- Keeps dust and spatter out of a clamp's head where a sensor's foot passes through a window.
- Datum: corner of the outline that has to pass through the gasket, 11.2 mm along x and 7.2 mm along y.
- Housing window: x 0.4 to 12.1, y 0 to 7.4. The flat face around it ends at x -2.6.
- The sensor box leaves a gap of 1.0 mm over that face, within x -5 to 16.8 and y -7.3 to 11.1.
- When the switch points are set, the box and the gasket slide 0.7 mm either way along x.
- Two M3 screws close the gap, so the gasket must yield easily.
- No pressure inside; 1,000 a year.

The box covers the gasket and takes nearly all the spatter, so the gasket has little more than dust to stop, and two small screws do the squeezing. Soft closed-cell foam is enough, cut from self-adhesive sheet on a steel-rule die, which is a cheap tool.

The sheet is 1.5 mm thick. In a 1.0 mm gap it is squeezed by a third, so it follows the milled face without lifting the box.

The opening is 12.0 x 8.4 mm. It slips over the foot with 0.2 mm at the lead end and 0.6 mm on the other sides. The web is 3 mm wide all round, which makes the outside 18.0 x 14.4 mm and keeps it inside the box's recess.

The lead end is the tight place, as the housing's face stops there. The gasket covers 2.4 mm of it, and 1.7 mm when the box is set fully outward. Rounded corners keep the web from tearing as it is pulled off the die.

CAD program (CadQuery, mm):

```python
"""Box gasket. The brief's datum corner lies at x -64.4, y -1.9 here."""

import cadquery as cq

SWITCH_H = 4.7
BOARD_T = 1.2
FOOT_TOP = -54.8
PADDLE_Y = -64.4
CARRIER_WALL = 1.2
CARRIER_FLOOR = 1.3
CARRIER_GAP = 0.4
CARRIER_RIM, CARRIER_UNDER, CARRIER_EDGE = BOARD_T / 2 + SWITCH_H, BOARD_T / 2 + CARRIER_FLOOR, CARRIER_GAP + CARRIER_WALL
CARRIER_FOOT = FOOT_TOP + CARRIER_EDGE
GASKET_T, GASKET_WEB, GASKET_PLAY = 1.5, 3, 0.6
POCKET_PLAY = 0.2
GASKET_WINDOW = (PADDLE_Y - POCKET_PLAY, -CARRIER_UNDER - GASKET_PLAY, CARRIER_FOOT + GASKET_PLAY, CARRIER_RIM + GASKET_PLAY)


def gasket_block(web):
    """The gasket's window, grown by web; x runs away from the lead end, y across it."""
    (x0, y0, x1, y1), r = GASKET_WINDOW, 0.5 + web / 2
    return (
        cq.Workplane("XY")
        .center((x0 + x1) / 2, (y0 + y1) / 2)
        .rect(x1 - x0 + 2 * web, y1 - y0 + 2 * web)
        .extrude(GASKET_T)
        .edges("|Z")
        .fillet(r)
    )


result = gasket_block(GASKET_WEB).cut(gasket_block(0))
```
